Turns a row of sixteen infrared LEDs into an even line of light, against which a sensor below sees a wafer's edge.

- Datum: middle of the lamp board, y to the rear (mm)
- Lamp board above: 36×31, corner radius 3, LEDs facing down in a row along x, centred on (2.5,10); resistors in front of the row, within x=-4 to 9 and y=-1 to 9
- Its cable header hangs down at the front edge, within x=5 to 13, and needs to stay free back to y=-8
- Pocket round board and diffuser: 36.4×31.4, corner radius 3.2
- Below lies a 1 mm sheet with an opening 9.6 wide along y=10, which ends at x=18.3; the sheet ends at x=-9.5, and the opening runs out there
- A foam pad 12 across presses on the board's middle
- The wafer passes under the sheet, so nothing may stand below it
- 150 a year, 18 to 28 °C

The light must be spread, not only passed on, so the part is opal acrylic. Milling it from sheet suits 150 a year.

It is a tray of 36 × 31 and 2.6 high that lies on the sheet and carries the board on its rim. The foam pad holds the stack together, so no screws are needed.

Under the LEDs runs a trough of 33 × 6, in which the beams merge before they meet the opal. Its floor is a window 1 thick that stands out below. The window is 9 wide, so it enters the 9.6 opening with 0.3 each side and ends flush with the sheet's underside.

From the trough's middle forward a recess of 14 × 12, 1.1 deep, clears the resistors. A notch 9 wide in the front edge makes room for the header, and the rim still bears the board on both sides of it. At radius 2, like the trough's, the notch's inner corners would reach 0.12 into the header's room, so they have radius 1, which leaves 0.29 there.

The model, in CadQuery:

```python
"""Diffuser. An opal tray that lies on the shield; a foam pad presses the lamp board onto its rim"""

import cadquery as cq

SLOT_Y = -41.5
SHIELD_T = 1
LAMP_AT = (-99.5, -51.5)
LAMP_L = 36
LAMP_W = 31
LAMP_R = 3
DIFFUSER_T = 2.6
DIFFUSER_WALL = 1.5
TROUGH_W = 6
TROUGH_R = 2
LAMP_PLUG_AT, PLUG_ROOM_W, PLUG_ROOM_Y = (-90.5, -63.5), 9, (-82, -59)  # a side-entry header, outside the wafer's sweep
PLUG_ROOM_R = 1  # clears the header's corners
LED_ROW, RESISTOR_ROOM = (2.5, SLOT_Y - LAMP_AT[1]), (14, 12)  # the row's middle, from the lamp's; the room in front of it
GLOW_W = TROUGH_W + 2 * DIFFUSER_WALL


def rounded_block(length, width, height, r):
    """A block with rounded upright edges, centred in x and y, standing on z = 0."""
    return cq.Workplane("XY").box(length, width, height, centered=(True, True, False)).edges("|Z").fillet(r)


# the rim bears the board on both sides of the header
plug_room = rounded_block(PLUG_ROOM_W, PLUG_ROOM_Y[1] - PLUG_ROOM_Y[0], DIFFUSER_T, PLUG_ROOM_R).translate(
    (LAMP_PLUG_AT[0] - LAMP_AT[0], sum(PLUG_ROOM_Y) / 2 - LAMP_AT[1], 0)
)

# window, flush with the shield
window = rounded_block(LAMP_L, GLOW_W, SHIELD_T, LAMP_R).translate((0, LED_ROW[1], -SHIELD_T))

# trough in which the beams merge
trough = rounded_block(LAMP_L - 2 * DIFFUSER_WALL, TROUGH_W, DIFFUSER_T, TROUGH_R).translate((0, LED_ROW[1], 0))

# room for the resistors
resistor_room = rounded_block(*RESISTOR_ROOM, DIFFUSER_T, TROUGH_R).translate(
    (LED_ROW[0], LED_ROW[1] - RESISTOR_ROOM[1] / 2, DIFFUSER_WALL)
)

diffuser = (
    rounded_block(LAMP_L, LAMP_W, DIFFUSER_T, LAMP_R)
    .cut(plug_room)
    .union(window)
    .cut(trough)
    .cut(resistor_room)
)

result = diffuser
```
